Needed: the upper half of a racing quadcopter's centre clamp, which also carries the flight board and a camera pod. Positions are from the centre, heights from the plate's underside.

- Below lie four arm roots, 6 mm wide, at 45 degrees to the nose. Eight M2 screws come up through them at 10.6 and 19.7 mm, with tips 2.5 mm above the underside. One may pull with 440 N in a crash.
- Four M2 x 16 countersunk screws (90 degrees, head 3.8 x 1.2 mm) rise 18.03 mm ahead, behind and to each side. Their heads may not stand out below. They must pass right through inserts that lie between 10 and 14 mm up.
- Around these screws go removable spacers, 4.7 mm across, with a socket 3.7 mm wide and 3 mm deep. Their tops are 10.5 mm up.
- A board on grommets 4 to 5 mm high can replace the spacers, with its top at nearly the same height.
- A second board needs M2 threads on a 20 mm square, its corners over the arms.
- Wet grass; as light as possible. 300 a year.

Threads and heights settle this plate. It is 3 mm thick, so the root screws use 2.5 mm of thread without coming through. In 7075-T6 that thread carries 440 N. The 20 mm board pattern is tapped straight into the plate.

Spacer and grommet have to reach the same height, 7.5 mm above the plate. Pillars 3 mm high do this: with grommets of 4 to 5 mm they give 7 to 8 mm. At 3.6 mm across they fit the 3.7 mm sockets and leave 0.7 mm of wall round the screw.

The pillars are milled in one piece with the plate, so nothing loose has to be lined up. They stand on ears 5 mm wide. Lobes follow the arms to 22.3 mm, past the outer screws. Four pockets underneath, 1.5 mm deep, save 0.7 g. Black anodising protects the surface.

CAD program (CadQuery, mm):

```python
"""Top plate."""

import math
import cadquery as cq

PLATE_T = 3.0
EDGE = 0.25  # chamfer on arms and plates
BOARD_PITCH = 25.5  # 25.5 x 25.5 M2 flight controller pattern, corner forward
SMALL_BOARD_PITCH = 20.0  # 20 x 20 M2 flight controller pattern; its threads end on the arms
FOOT_R = BOARD_PITCH / math.sqrt(2)
PILLAR_D, PILLAR_H, PILLAR_EDGE = 3.6, 3.0, 0.2
M2 = 2.0
M2_CLEAR = 2.2
SUNK_HEAD_D, SUNK_HEAD_H, SINK_D = 3.8, 1.2, 4.0  # ISO 14581 heads in recessed countersinks under both plates
SUNK_RIM = SUNK_HEAD_H - (SUNK_HEAD_D - M2) / 2
STACK_SUNK = 0.2
STACK_RECESS = STACK_SUNK + SUNK_RIM - (SINK_D - SUNK_HEAD_D) / 2
ARM_W = 6.0
ROOT_HOLES = (10.6, 19.7)  # from the centre, along each arm
LOBE_R, LOBE_CORNER = 22.3, 0.6
WEB = 24.8  # the square between the lobes
EAR_W, NOTCH_R = 5.0, 1.6
EAR_PLAIN = 14.4  # from here out no chamfer mill passes the pillars, and the ears' top edges are only tumbled
OPENING_D = 11.0
POCKET_W, POCKET_L, POCKET_R, POCKET_AT, POCKET_DEPTH = 4.6, 9.4, 1.7, 9.0, 1.5  # four under each plate, between the arms
ON_BASE = (True, True, False)


def ear_slots(thickness):
    """Two crossed slots; their ends are the ears."""
    slot = cq.Workplane("XY").slot2D(2 * FOOT_R + EAR_W, EAR_W).extrude(thickness)
    return slot.union(slot.rotate((0, 0, 0), (0, 0, 1), 90))


def plate_blank():
    """A square web with a lobe over each arm; the ears carry the standoffs."""
    blank = cq.Workplane("XY").box(WEB, WEB, PLATE_T, centered=ON_BASE)
    lobes = cq.Workplane("XY").box(2 * LOBE_R, ARM_W, PLATE_T, centered=ON_BASE).edges("|Z").fillet(LOBE_CORNER)
    for angle in (45, 135):
        blank = blank.union(lobes.rotate((0, 0, 0), (0, 0, 1), angle))
    return (
        blank.union(ear_slots(PLATE_T))
        .edges("|Z")
        .filter(lambda e: math.hypot(e.Center().x, e.Center().y) < FOOT_R)
        .fillet(NOTCH_R)
        .cut(cq.Workplane("XY").circle(OPENING_D / 2).extrude(PLATE_T))
    )


def spots(radii, start):
    """Four points on each of these radii, the first at that angle."""
    return [(r * math.cos(math.radians(a)), r * math.sin(math.radians(a))) for r in radii for a in range(start, start + 360, 90)]


ROOT_SPOTS = spots(ROOT_HOLES, 45)
SMALL_BOARD_SPOTS = spots([SMALL_BOARD_PITCH / math.sqrt(2)], 45)
FOOT_SPOTS = spots([FOOT_R], 0)

pockets = (
    cq.Workplane("XY")
    .polarArray(POCKET_AT, 0, 360, 4)
    .rect(POCKET_W, POCKET_L)
    .extrude(POCKET_DEPTH)
    .edges("|Z")
    .fillet(POCKET_R)
)

ear_tops = (
    ear_slots(EDGE)
    .cut(cq.Workplane("XY").box(2 * EAR_PLAIN, 2 * EAR_PLAIN, EDGE, centered=ON_BASE))
    .translate((0, 0, PLATE_T - EDGE))
)

pillars = (
    cq.Workplane("XY", origin=(0, 0, PLATE_T))
    .pushPoints(FOOT_SPOTS)
    .circle(PILLAR_D / 2)
    .extrude(PILLAR_H)
    .faces(">Z")
    .edges()
    .chamfer(PILLAR_EDGE)
)

plate = plate_blank().faces("|Z").edges().chamfer(EDGE).union(ear_tops).union(pillars).cut(pockets)

# threads for the arms' roots and the small board
plate = plate.cut(
    cq.Workplane("XY").pushPoints(ROOT_SPOTS + SMALL_BOARD_SPOTS).circle(M2 / 2).extrude(PLATE_T)
)

# recessed countersinks from below, through the pillars
plate = plate.cut(cq.Workplane("XY").pushPoints(FOOT_SPOTS).circle(SINK_D / 2).extrude(STACK_RECESS))
from_below = cq.Workplane(cq.Plane(origin=(0, 0, STACK_RECESS), xDir=(1, 0, 0), normal=(0, 0, -1)))
plate = plate.copyWorkplane(from_below).pushPoints(FOOT_SPOTS).cskHole(M2_CLEAR, SINK_D, 90)

result = plate
```
